The body of a needle gripper ties together the stem, two air cylinders and a contact plate. Origin: centre of its foot; x right, y back, z towards the goods.

- Stem: 16.5 mm shoulder at z = 0; tang 9.9 × 13.9 mm (long side along y), corners rounded to 3 mm, 8 mm high, M6 thread inside. The screw's head is 10 mm, fitted from the goods' side.
- Plate: 30 × 25 mm, at z = 46.5. M3 screws at (10.5, −2.5) and (−10.5, 2.5).
- Right cylinder: 25 mm square, end face centred on (10.9, 0, 24.2), axis falling outwards at 20°. Pilot 7.94 × 2 mm; two M3 screws, up-back and down-front by 8.3 mm each way, reaching 6.5 mm in.
- Its needles: 1.98 mm, parallel to that axis, 17.8 mm above it, at y = 10.2 and −7.5. They slide 10 mm and must be guided.
- Left side: the same, turned 180° about z.
- User's add-ons: M5 at x = ±11, z = 5, front and back.
- Side load: 150 N at z = 50.
- 600 a year.

Everything here is about angles between faces, so one milled 6061-T6 block holds them all. It is squared and drilled, then tilted to each flank, where seat, screw holes and needle guides are cut in one setting.

The block is 30 × 25 × 46.5 mm. Each flank is square to its cylinder, which leaves a 13 mm waist. The side load puts 150 × 38 mm / 690 mm³ = 8 MPa on it.

An 11 mm hole from the goods' side passes the screw head and stops at z = 16. Below it, a 10 × 14 mm socket, 8.5 mm deep, centres the tang while the foot rests on the shoulder.

The needle guides are reamed to 2.15 mm and hard anodised to about 2.12 mm, which leaves 0.07 mm each way. The 8 mm pilot seats place the cylinders closer than that, so the needles do not bind. The inner guides pass the centre hole with 0.5 mm of wall at its chamfered mouth and over 1 mm below the chamfer.

CAD program (CadQuery, mm):

```python
"""Body."""

from math import cos, radians, sin, tan
import cadquery as cq

EDGE = 0.3  # edge break and lead-in
LEAD_IN = 0.5
PITCH = {3: 0.5, 4: 0.7, 5: 0.8, 6: 1}  # ISO metric coarse
DRILL_POINT = 140
M6_CLEAR = 6.6
M5_MOUTH = 5.5
TANG_W = 10
TANG_L = 14
TANG_R = 3
TANG_H = 8
HEAD_SCREW_Z = 16
ANGLE = 20
HEAD_W, HEAD_D, HEAD_H = 30, 25, 50
PLATE_T = 3.5
BODY_H = HEAD_H - PLATE_T
FLANK_OUT, LEDGE_UP, ROD_UP = 2, 13.5, 26.5
CENTRE_HOLE = 11
FOOT_HOLES, FOOT_HOLE_Z = 22, 5  # M5
CENTRE_DEPTH, TANG_ROOM = BODY_H - HEAD_SCREW_Z, TANG_H + LEAD_IN  # of the centre hole and of the tang's socket
PLATE_SCREWS = [(10.5, -2.5), (-10.5, 2.5)]
PLATE_THREAD, FLANK_THREAD = 5.5, 7.5
NEEDLE_L = 56
NEEDLE_UP = 17.8  # from the rod's axis
NEEDLE_Y = (10.2, -7.5)  # staggered, so that the two pairs pass each other
NEEDLE_GUIDE = 2.15
PILOT_L = 2
PILOT_SEAT = 8
BOLT_AT = 8.3
HALF_TURN = (0, 180)


def slanted(out, up):
    """x and z in the body of a point given along and across the right cylinder."""
    a = radians(ANGLE)
    return out * cos(a) + up * sin(a), up * cos(a) - out * sin(a)


def along_slide(turn, out, y, up):
    """A place in the body whose z runs outward along the right (0) or left (180) cylinder."""
    x, z = slanted(out, up)
    return cq.Location((0, 0, 0), (0, 0, 1), turn) * cq.Location((x, y, z), (0, 1, 0), 90 + ANGLE)


def turned(points):
    """A round piece from its half section (radius, z)."""
    return cq.Workplane("XZ").polyline(points).close().revolve(360, (0, 0, 0), (0, 1, 0))


def pilot_seat(d, depth):
    """The room of a flat-bottomed seat under z = 0, with its lead-in."""
    return turned([(0, 0), (0, -depth), (d / 2, -depth), (d / 2, -EDGE), (d / 2 + EDGE, 0)])


def tap_drill_depth(d, depth):
    return depth + 2 * PITCH[d]


def tapped(d, depth):
    """The room of a blind tapped hole under z = 0."""
    drill = (d - PITCH[d]) / 2
    drill_depth = tap_drill_depth(d, depth)
    point = drill / tan(radians(DRILL_POINT / 2))
    return turned(
        [(0, 0), (0, -drill_depth - point), (drill, -drill_depth), (drill, -depth), (d / 2, -depth), (d / 2, 0)]
    )


def body_outline():
    """The right half of the body's outline (x, z), from the foot up."""
    a, half = radians(ANGLE), HEAD_W / 2
    foot = (LEDGE_UP - half * sin(a)) / cos(a)
    knee = (half * cos(a) - FLANK_OUT) / sin(a)
    return [(half, 0), (half, foot), slanted(FLANK_OUT, LEDGE_UP), (half, knee), (half, BODY_H)]


def needle_ways():
    """Where each of the four needles crosses the plane of its flank."""
    return [along_slide(turn, FLANK_OUT, y, ROD_UP + NEEDLE_UP) for turn in HALF_TURN for y in NEEDLE_Y]


def cut_at(solid, tool, places):
    """The solid less the tool at each of the places."""
    for place in places:
        solid = solid.cut(tool.val().moved(place))
    return solid


right = body_outline()
body = (
    cq.Workplane("XZ")
    .polyline(right + [(-x, z) for x, z in reversed(right)])
    .close()
    .extrude(HEAD_D / 2, both=True)
    .faces("|Y")
    .edges("not >Z")
    .chamfer(EDGE)
)
body = (
    body.faces(">Z")
    .workplane(origin=(0, 0, 0))
    .cskHole(CENTRE_HOLE, CENTRE_HOLE + 2 * LEAD_IN, 90, depth=CENTRE_DEPTH)
    .faces(">Z")
    .workplane(origin=(0, 0, 0))
    .hole(M6_CLEAR)
)

# the tang's socket
socket = cq.Workplane("XY").box(TANG_W, TANG_L, TANG_ROOM, centered=(True, True, False)).edges("|Z").fillet(TANG_R)
mouth = cq.selectors.BoxSelector(
    (-TANG_W / 2 - EDGE, -TANG_L / 2 - EDGE, -EDGE), (TANG_W / 2 + EDGE, TANG_L / 2 + EDGE, EDGE)
)
body = body.cut(socket).faces("<Z").edges(mouth).chamfer(EDGE)

for side in ("<Y", ">Y"):
    body = (
        body.faces(side)
        .workplane(origin=(0, 0, 0))
        .pushPoints([(FOOT_HOLES / 2, FOOT_HOLE_Z), (-FOOT_HOLES / 2, FOOT_HOLE_Z)])
        .cskHole(5, M5_MOUTH, 90, depth=HEAD_D / 2)
    )

body = cut_at(body, tapped(3, PLATE_THREAD), [cq.Location((x, y, BODY_H)) for x, y in PLATE_SCREWS])
body = cut_at(
    body,
    tapped(3, FLANK_THREAD),
    [along_slide(turn, FLANK_OUT, k, ROD_UP + k) for turn in HALF_TURN for k in (BOLT_AT, -BOLT_AT)],
)
body = cut_at(
    body,
    pilot_seat(PILOT_SEAT, PILOT_L + EDGE),
    [along_slide(turn, FLANK_OUT, 0, ROD_UP) for turn in HALF_TURN],
)
body = cut_at(body, cq.Workplane("XY").cylinder(NEEDLE_L, NEEDLE_GUIDE / 2), needle_ways())

result = body
```
